A small survey drone lands on grass on two narrow keels, and each keel needs a replaceable strip that wears in its place. The keel's flat sole is 51 mm long, measured forward from its heel, and the keel then rises ahead at about 28°. The sole's inner edge is straight and its outer edge flares, so that the width grows from 7.2 mm at the heel to 7.9 mm at the toe. On a line 3.5 mm from the inner edge, 8 and 39 mm from the heel, are M2 threads 4 mm deep, in holes that run on to 6 mm. In the worst landing one keel takes the whole 400 N while sliding forward. The strip is changed outdoors with a screwdriver, and 80 are needed a year.

What counts here is depth to wear away and screws that outlast it. I sinter the shoe in PA12, which slides well and is tough, and leave it bare, since paint would rub off at the first landing.

It is 51 mm long, 8 mm wide and 3 mm thick. Centred on the screws, it has 0.5 mm to spare at the keel's inner edge, and 0.3 mm at the outer edge by the heel. From about 23 mm forward the flared outer edge stands out past the strip, by 0.4 mm at the toe. That edge is 3 mm above the strip's ground face, and still 2 mm once 1 mm has worn off, so the strip meets the ground first. The load is light: 400 N over about 46 × 7 mm is 1.2 MPa.

Two countersunk M2 screws hold it. Their heads are sunk 1 mm into the strip's ground face, so 1 mm can wear off before the ground reaches them, and nearly 1 mm of nylon remains under each head. An M2 × 6 screw then uses the full 4 mm of thread.

The toe is cut back over 4 mm, from 3 to 0.8 mm. That is 29°, nearly parallel to the keel's ramp; it leaves a blunt step of 0.8 mm where the ramp begins, but lifts it 2.2 mm off the ground, which keeps the edge from digging in. The heel has a 1 mm chamfer.

CAD program (FreeCAD, mm):

```python
"""Skid shoe. The wear strip under a skid; its screws lie deep, so that it wears first.

Drawn upside down: x runs forward from the heel, z = 0 lies on the keel and z points to the ground.
"""

import FreeCAD as App
import Part
from FreeCAD import Vector

M2_CLEAR = 2.4
HEAD_RATIO = 2.24  # countersunk head over thread
SKID_L = 51
SHOE_W, SHOE_T, SHOE_SCREWS, SHOE_SUNK = 8, 3, (8, 39), 1


def countersink(d, clear, depth, place):
    """The seat of an ISO 10642 screw whose head lies at the given place."""
    head = HEAD_RATIO * d / 2
    down = Vector(0, 0, -1)
    shank = Part.makeCylinder(clear / 2, depth, place, down)
    seat = Part.makeCone(head, 0, head, place, down)
    access = Part.makeCylinder(head, depth, place)
    return shank.multiFuse([seat, access])


profile = [(0, 0), (SKID_L, 0), (SKID_L, 0.8), (SKID_L - 4, SHOE_T), (1, SHOE_T), (0, SHOE_T - 1), (0, 0)]
wire = Part.makePolygon([Vector(x, -SHOE_W / 2, z) for x, z in profile])
shoe = Part.Face(wire).extrude(Vector(0, SHOE_W, 0))
for x in SHOE_SCREWS:
    shoe = shoe.cut(countersink(2, M2_CLEAR, SHOE_T, Vector(x, 0, SHOE_T - SHOE_SUNK)))

result = shoe.removeSplitter()
Part.show(result)
```
